A pipette shows its volume on stacked wheels, one decimal digit each. This wheel must step exactly one digit when told, stay locked otherwise, and pass one carry a turn to the wheel below.

Datum is its underside; the stack's pitch is 6.4 mm. It turns on a post with 8.4 mm lands. PA6 pinions turn on an axle 9.8 mm from the centre: 8 teeth, module 0.7, 20°, profile shift +0.25, tip radius 3.4 mm. The driving pinion's teeth start at 5.4 mm. The driven pinion has eight teeth up to 0.9 mm; every second one continues to 2.0 mm. Above that it is a neck of 1.8 mm radius. A carry is a quarter turn of the pinion.

Keep within 8 mm of the axis. Loads are finger-light, indoors and dry. Each pipette has three, so 90,000 a year.

The axle distance fixes the gear: 2 × 9.8 / 0.7 = 28 teeth in all, less the pinion's 8, leaves 20. A quarter turn of the pinion is two teeth, so the wheel moves 36°, one digit of ten.

The functions are stacked in height. From 0 to 2.3 mm there are two carry teeth, which push the lower pinion once a turn. From 1.2 to 2.3 mm a rim of 7.45 mm radius runs between the pinion's long teeth and locks it; a notch at the carry teeth lets it turn. The band for the figures follows up to 5.1 mm, with ten ticks at its upper edge. The 20 driven teeth stand above it, 1.1 mm high, and a hub completes the 6.4 mm.

The bore is 8.54 mm, 0.07 mm a side on the post. Acetal runs quietly against PA6. At 90,000 a year, moulding teeth and ticks in one pull costs far less than cutting them. The gate lies in a pocket 0.4 mm deep in the band.

CAD program (build123d, mm):

```python
"""Digit wheel."""

from math import acos, cos, degrees, pi, radians, sin, tan
from build123d import *

DRAFT = 0.5
LEAN = tan(radians(DRAFT))
GATE_SINK = 0.4  # a gate's scar lies this far below a face that fits or runs
UP = (Align.CENTER, Align.CENTER, Align.MIN)
DIGIT = 6.4
RIM_R = 7.45
PLACES = 10
MODULE = 0.7
WHEEL_TEETH = 20
SHIFT = 0.25
BACKLASH = 0.14
ROOT_R = 5.9
JOURNAL_PLAY = 0.07
CARRY_H, LOCK_H, BAND_H, GEAR_H = 1.2, 1.1, 2.8, 1.1
POST_D = 8.4
GEAR_Z = CARRY_H + LOCK_H + BAND_H


def outline(points, plane=Plane.XZ):
    """A face through the points, on XZ (radius, height) of a round piece; a third number rounds that corner."""
    face = Face(Wire.make_polygon([p[:2] for p in points]))
    for u, v, r in (p for p in points if len(p) == 3):
        face = face.fillet_2d(r, [face.vertices().sort_by_distance((u, v))[0]])
    return plane * face


def polar(r, angle):
    return r * cos(radians(angle)), r * sin(radians(angle))


def tooth(teeth, shift, root, tip):
    """One involute tooth of 20 degrees on the x axis."""
    angle = radians(20)
    base, thick = MODULE * teeth / 2 * cos(angle), MODULE * (pi / 2 + 2 * shift * tan(angle)) - BACKLASH / 2

    def flank(r, side):
        a = acos(min(1, base / r))
        return polar(r, side * degrees(thick / (MODULE * teeth) + tan(angle) - angle - tan(a) + a))

    radii = (root - 0.1, (root + 2 * tip) / 3, tip)
    with BuildSketch() as face:
        with BuildLine():
            for side in (1, -1):
                ThreePointArc(*(flank(r, side) for r in radii))
            ThreePointArc(flank(tip, 1), (tip, 0), flank(tip, -1))
            Polyline(flank(radii[0], 1), (root - 0.5, 0), flank(radii[0], -1))
        make_face()
    return face.sketch


def digit_band(top, carries):
    """For each carry two teeth and a notch in the locking rim, and the band with its ticks."""
    step, lock = 360 / WHEEL_TEETH, CARRY_H + LOCK_H
    with BuildPart() as band:
        revolve(outline([(0, CARRY_H), (RIM_R, CARRY_H), (RIM_R, lock), (RIM_R - (top - lock) * LEAN, top), (0, top)]), Axis.Z)
        with BuildSketch(), PolarLocations(0, carries):
            Polygon((1, 0.3), polar(RIM_R + 1, step / 2), polar(RIM_R + 1, 1.5 * step), align=None)
        extrude(amount=lock, mode=Mode.SUBTRACT)
        with BuildSketch():
            Circle(ROOT_R)
            for angle in (step / 2, 1.5 * step):
                with PolarLocations(0, carries, angle):
                    add(tooth(WHEEL_TEETH, -SHIFT, ROOT_R, RIM_R - 0.02))
        extrude(amount=lock)
        with Locations((0, 0, top - 0.4)), PolarLocations(RIM_R + 0.2, PLACES, -90):
            Box(1, 0.5, 1, align=UP, mode=Mode.SUBTRACT)
        with Locations((RIM_R - GATE_SINK + 0.5, 0, lock)):  # a pocket for the gate
            Box(1, 1, top, align=UP, mode=Mode.SUBTRACT)
    return band.part


with BuildPart() as wheel:
    add(digit_band(GEAR_Z, 1))
    with BuildSketch(Plane.XY.offset(GEAR_Z)):
        Circle(ROOT_R)
        with PolarLocations(0, WHEEL_TEETH, 180 / WHEEL_TEETH):
            add(tooth(WHEEL_TEETH, -SHIFT, ROOT_R, RIM_R - 0.04))
    extrude(amount=GEAR_H)
    Cylinder(POST_D / 2 + 1.1, DIGIT, align=UP)
    Cylinder(POST_D / 2 + JOURNAL_PLAY, DIGIT, align=UP, mode=Mode.SUBTRACT)

result = wheel.part
```
